- Drives a camera lift on a sewer crawler and must hold it with the power off.
- Datum: the lift's front hinge; distances run aft.
- Motor end: a coupling hub with a 6 mm bore and an M3 set screw grips from 68 to 73.5 mm.
- Bronze nut Tr 8 x 1.5, 14 mm long. Its middle travels from 84.5 to 198 mm.
- Pressure seal for a 12 mm shaft, from 210 to 215 mm.
- Thrust bearing, bore 8 mm, from 215.5 to 226.5 mm. It must be held on from behind.
- The nut pushes aft with up to 800 N, and pulls forward with 1.2 kN when the crawler is carried by its lift. About 320 rpm.
- The threaded length is open to sewage.
- Yearly need: 40.

The nut fixes the thread, and the thread does the holding: a 1.5 mm lead on a 7.25 mm pitch diameter climbs at 3.8°, too flat for a greased bronze nut to run back.

The screw lies open to sewage and carries a seal, so it is turned from 420 stainless. That resists the wet and can be hardened. The 12 mm collar is the seal's track, hardened and ground, and its rear face is the shoulder for the bearing. An M5 thread in the end clamps the inner ring against it.

The thread runs from 74.5 to 207 mm, past the nut at both ends of its travel. A relief 6 mm in diameter follows, where the tool runs out. This is the weakest section in tension: 1,200 N/28.3 mm² = 42.4 MPa. Pushing, the longest free length is 131 mm. The 6.2 mm core would buckle at about 8 kN, ten times the load.

A flat on the 6 mm end takes the set screw.

The model, in CadQuery:

```python
"""Lift screw."""

from math import ceil, radians, tan
import cadquery as cq

PRESS = 0.02
PITCH = {2: 0.4, 2.5: 0.45, 3: 0.5, 4: 0.7, 5: 0.8, 6: 1, 8: 1.25}
BEARINGS = {"Thrust": (8, 22, 11), "6701": (12, 18, 4), "6707": (35, 44, 5), "6800": (10, 19, 5), "6801": (12, 21, 5), "6901": (12, 24, 6), "6804": (20, 32, 7), "6805": (25, 37, 7)}
MOTOR_SHAFT_D = 6
THRUST_AT = 215.5
COUPLING_AT = 57.5
COUPLING_L = 16
COUPLING_GRIP = 5.5
SCREW_D, SCREW_PITCH, SCREW_CORE_D, SCREW_RELIEF_D, SCREW_RELIEF, SCREW_COLLAR_D = 8, 1.5, 6.2, 6, 2.5, 12  # lift screw Tr 8 x 1.5
CREST_PLAY = 0.15
SCREW_START, SCREW_THREAD = COUPLING_AT + COUPLING_L - COUPLING_GRIP, (74.5, 207)
SCREW_END, SCREW_END_TAP = THRUST_AT + BEARINGS["Thrust"][2] - 0.2, (5, 8.5)
SHAFT_FLAT = 0.5


def tap(body, m, depth, spare=2.5):
    """Blind thread in the top face, drilled so many pitches deeper."""
    pitch = PITCH[m]
    body = body.faces(">Z").workplane().hole(m, depth)
    return body.faces(">Z").workplane().hole(m - pitch, depth + spare * pitch)


def turn(profile):
    """Revolves (diameter, z) points about z."""
    return cq.Workplane("XZ").polyline([(d / 2, z) for d, z in profile]).close().revolve(360, (0, 0), (0, 1))


def cut_trapezoid(body, floor, mouth, start, length, play=0):
    """The groove of a right-hand Tr 8 x 1.5 thread (ISO 2904) between two diameters; it passes +x at z = start."""
    middle = SCREW_D - SCREW_PITCH / 2
    half = lambda d, way: (SCREW_PITCH / 2 + play + way * abs(d - middle) * tan(radians(15))) / 2
    section = [(floor / 2, -half(floor, -1)), (mouth / 2, -half(mouth, 1)), (mouth / 2, half(mouth, 1)), (floor / 2, half(floor, -1))]

    # one turn, bounded by the helices of the section's corners
    helices = [cq.Wire.makeHelix(SCREW_PITCH, SCREW_PITCH, r, center=cq.Vector(0, 0, z)).Edges()[0] for r, z in section]
    sides = [cq.Face.makeRuledSurface(a, b) for a, b in zip(helices, helices[1:] + helices[:1])]
    ends = [
        cq.Face.makeFromWires(cq.Wire.makePolygon([cq.Vector(r, 0, z + rise) for r, z in section], close=True))
        for rise in (0, SCREW_PITCH)
    ]
    groove = cq.Solid.makeSolid(cq.Shell.makeShell(sides + ends))

    grooves = [groove.moved(cq.Location((0, 0, start + k * SCREW_PITCH))) for k in range(-1, ceil(length / SCREW_PITCH))]
    return cq.Workplane(obj=body.val().cut(*grooves, tol=1e-5).clean())


def lift_screw_blank(stock):
    """Built with z aft from the lift's front hinge: a flatted end for the coupling, and a collar that the thrust bearing is clamped against.
    The collar is the seal's track, hardened and ground: stock is what its radius keeps for grinding, 0 for the finished screw."""
    (start, end), collar, journal, track = SCREW_THREAD, SCREW_THREAD[1] + SCREW_RELIEF, BEARINGS["Thrust"][0] + PRESS / 4, SCREW_COLLAR_D + 2 * stock
    nose = [(0, SCREW_START), (MOTOR_SHAFT_D - 0.6, SCREW_START), (MOTOR_SHAFT_D, SCREW_START + 0.3), (MOTOR_SHAFT_D, start - 1), (SCREW_D, start)]
    tail = [(track - 1, collar), (track, collar + 0.8), (track, THRUST_AT), (journal, THRUST_AT), (journal, SCREW_END - 0.3), (journal - 0.6, SCREW_END), (0, SCREW_END)]
    body = turn([*nose, (SCREW_D, end), (SCREW_RELIEF_D, end), (SCREW_RELIEF_D, collar), *tail])
    body = tap(body, *SCREW_END_TAP)
    flat = cq.Workplane("XY", origin=(0, MOTOR_SHAFT_D / 2, SCREW_START)).box(
        SCREW_D, 2 * SHAFT_FLAT, COUPLING_GRIP - 0.5, centered=(True, True, False)
    )
    return body.cut(flat)


start, end = SCREW_THREAD
result = cut_trapezoid(lift_screw_blank(0), SCREW_CORE_D, SCREW_D + 2 * CREST_PLAY, start - SCREW_PITCH / 2, end - start + SCREW_PITCH)
```
